- Holds down the sliding block of a handling arm's end stop. It works once, in a crash, when the slide lifts with about 17 kN.
- Datum: the channel's centreline (u = 0) and the machined iron seat beside it (height 0). The arm's turning axis is at u = -260 mm.
- The slide is 36 mm wide and 270 long, with sloping ends that leave 225 mm of flat top under the seat's level, and moves up to 90 mm either way. From u = 9 outward its top lies 0.3 mm below the seat; inward of that it stands 8 mm above the seat and carries a tooth.
- Seat available: u = 18.3 to 62, and 104 mm to each side of the middle.
- A swinging dog passes 11.5 mm above the seat, out to 280.5 mm from the turning axis.
- 1,200 a year.

The slide only has to be kept from lifting, so a flat plate is enough. I make it 42 x 200 x 6 mm, from u = 10 to 52. It overlaps the slide by 8 mm and stays 1 mm off the step beside the tooth. After 90 mm of travel, about 120 mm of the slide's flat top is still under it.

If the lift falls on half the length, the plate bends most along the line of the screws, 18 mm from the middle of the overlap. Less two holes of 11 mm, it sees 17,000 x 18 / (78 x 6² / 6) = 654 MPa there. Wear steel of 450 HB yields at about 1,200 MPa, so it holds with a reserve of 1.8, and it resists scoring as the slide rubs past. The outline and holes are cut by laser.

Four M10 screws hold it. Prying about the outer edge raises their load to 17 x 38 / 20 = 32 kN in all. Their heads stand 16 mm above the seat, higher than the dog's underside, so the holes sit at u = 32. That puts the nearest head 4.6 mm outside the dog's circle.

CAD program (CadQuery, mm):

```python
"""Stop keeper. x is measured from the arm's turning axis, so x = u + 260; y runs along the channel from its middle; z = 0 is the seat."""

import cadquery as cq

CLEAR = {4: 4.5, 5: 5.5, 6: 6.6, 8: 9, 10: 11, 12: 13.5, 16: 17.5, 20: 24}
KEEPER = [(312, 100), (270, 100), (270, -100), (312, -100)]  # it holds the slide down
KEEPER_SCREWS = [(292, 25), (292, 75), (292, -75), (292, -25)]
KEEPER_THICKNESS = 6

result = (
    cq.Workplane("XY")
    .polyline(KEEPER)
    .close()
    .extrude(KEEPER_THICKNESS)
    .edges("|Z and >X")
    .fillet(12)
    .edges("|Z and <X")
    .fillet(4)
    .faces(">Z")
    .workplane(origin=(0, 0, 0))
    .pushPoints(KEEPER_SCREWS)
    .hole(CLEAR[10])
)
```
